- Holds a hose connector on a glass neck of a rotary evaporator's vacuum tap. Each unit has two such necks, so 3,000 a year.
- Datum: the end face of the neck; plus is outward.
- Neck: GL14 thread, 14 mm outside, pitch 2.5 mm, from -12 to 0.
- Connector: PTFE, with a flange 13.6 mm across whose outer face must be held at +4 mm. That squeezes a rubber ring between flange and neck from 2.5 to 2 mm. Its barbs, 9 mm across, point outward, and the cap goes on over them.
- Done up and undone by hand for washing, with no tool.
- Vacuum down to 15 mbar inside. The cap is outside the vapour's path but may catch a drip of ethanol or acetone.

The cap only has to press a flange down and survive drips, so polypropylene does. At 3,000 a year a mould with an unscrewing core pays for the internal thread.

The cap is 18.5 mm high. Its skirt covers the neck's full 12 mm of thread, nearly five turns. The roof's inner face lies 16 mm up, which puts it on the connector's flange exactly when the rubber ring is squeezed by 20%.

The hole in the roof is 9.4 mm. It passes the 9 mm barbs with 0.2 mm each side and still leaves a ring 1.3 mm wide to press on a 12 mm flange. The roof is 2.5 mm thick and the skirt 2.3 mm outside the thread, so the moulding cools evenly.

Sixteen round ribs bring the outside to 19.8 mm and give wet fingers a grip. Skirt and ribs have 1 degree of draft.

The connector's flange has to pass through the cap's thread to reach the roof. To hold on the neck, that thread must reach in at least 0.5 mm a side from 14 mm. That leaves 13 mm at most, and a flange of 13.6 mm is at least 0.6 mm too wide for it. So the connector's designer is asked to bring the flange down to 12 mm, and the rubber ring from 9 x 2.5 mm, which is 14 mm across, to 7 x 2.5 mm, which is 12 mm across. Both then pass a 13 mm thread with 0.5 mm each side; the cap can't go on over the connector without this change. The model below shows only the cap, with its thread as a plain 14 mm bore.

The part in FreeCAD (millimetres):

```python
"""Screw cap. z = 0 is its open end, 12 mm inside the neck's end face; plus is outward.

GL_Z, GL_END and BARB_Z are measured from the tap's axis.
"""

import math
import FreeCAD as App
import Part
from FreeCAD import Vector

DRAFT = 1
SLOPE = math.tan(math.radians(DRAFT))
GL_D = 14
GL_Z = 33
GL_END = 45


def ribs(r, z0, z1, size, count):
    """Round grip ribs on a drafted wall of radius r."""
    rib = Part.makeCone(size, 0.85 * size, z1 - z0)
    rib.Placement = App.Placement(Vector(r, 0, z0), App.Rotation(Vector(0, 1, 0), -DRAFT))
    return [rib.rotated(Vector(0, 0, 0), Vector(0, 0, 1), 360 * k / count) for k in range(count)]


BARB_Z = GL_END + 2
CAP_H = 18.5

ceiling = BARB_Z + 2 - GL_Z
cap = Part.makeCone(9.3, 9.3 - CAP_H * SLOPE, CAP_H)
cap = cap.makeFillet(0.8, [e for e in cap.Edges if e.BoundBox.ZMin > CAP_H - 0.01])
cap = cap.cut(Part.makeCylinder(GL_D / 2, ceiling))
cap = cap.cut(Part.makeCylinder(4.7, CAP_H))
cap = cap.multiFuse(ribs(9.1, 0, CAP_H - 1, 0.8, 16)).removeSplitter()

result = cap
Part.show(result)
```
